The upper end of a turbo pump's rotor floats on magnet rings. A fixed post hangs in its centre and carries the stationary rings and a safety bearing. Depths run down from the top of the carrier's hub.
- Hub: bore 6.00 mm, 7.8 mm long. Two thin M5 x 0.5 nuts, 2.5 mm each, sit on top. Nothing may rise more than 7 mm above the hub.
- Disc springs under the hub, from 7.8 to 10.5 mm, push down with 200 N.
- Three ring magnets, bore 6 mm, from 10.5 to 19.5 mm. The rotor pushes them down with about 27 N.
- Safety bearing 4 x 9 x 4 mm, from 23 to 27 mm; only its inner ring may be touched.
- Spinning shaft: its mouth is 11.4 mm wide at 20.7 mm and narrows to 9.4 mm at 22.5 mm. The pocket's floor is at 28 mm.
- Height adjustable by 0.45 mm either way, from above.
- High vacuum, 100 °C. 300 a year.

Everything hangs on one axis, so I turn the post in one piece, 33 mm long. Stainless 303 cuts cleanly and, being austenitic, hardly disturbs the magnets' field.

The shank is 5.98 mm and slides in both hub and magnets. A collar, 9 mm across and 1.5 mm thick, carries the magnets against the springs. Below it a step of 5.4 mm meets only the inner ring of the safety bearing, whose seat is ground to 4.006 mm for a light press fit. The post ends 1 mm above the pocket's floor, so 0.55 mm remains at the lowest setting.

One turn of the M5 x 0.5 nut moves the post 0.5 mm, fine enough to set the magnets' push. A screwdriver in a 1 mm slot in the top keeps the post from turning meanwhile.

The thread relief, 4.2 mm across, is the weakest section. At the middle setting it carries (200 + 27)/(π × 2.1²) = 16 MPa, which is little for this steel.

CAD program (CadQuery, mm):

```python
"""Magnet post. z points up; the top of the carrier's hub is at z = 123 (LEDGE_Z)."""

import cadquery as cq

C = 0.3  # edge break
LEDGE_Z = 123
MAGNET_Z = 103.5
SAFETY_Z = 96
POST_SLOT = (1, 1.5)
SAFETY_SEAT = 2.003
POST_TOP = LEDGE_Z + 6

POST_RELIEF = 2.1, (LEDGE_Z - 2, LEDGE_Z - 0.5)  # under a thread M5 x 0.5
MAGNET_POST = [
    (0, SAFETY_Z),
    (SAFETY_SEAT, SAFETY_Z),
    (SAFETY_SEAT, SAFETY_Z + 4),
    (2.7, SAFETY_Z + 4),
    (2.7, MAGNET_Z - 1.5),
    (4.5, MAGNET_Z - 1.5),
    (4.5, MAGNET_Z),
    (2.99, MAGNET_Z),
    (2.99, POST_RELIEF[1][0]),
    *[(POST_RELIEF[0], z) for z in POST_RELIEF[1]],
    (2.5, POST_RELIEF[1][1]),
    (2.5, POST_TOP),
    (0, POST_TOP),
]

part = (
    cq.Workplane("XZ")
    .polyline(MAGNET_POST)
    .close()
    .revolve(360, (0, 0), (0, 1))
    .faces("<Z").edges().chamfer(C)
    .faces(">Z").edges().chamfer(0.4)
)

slot = (
    cq.Workplane("XY", origin=(0, 0, POST_TOP))
    .rect(10, POST_SLOT[0])
    .extrude(-POST_SLOT[1])
)

result = part.cut(slot)
```
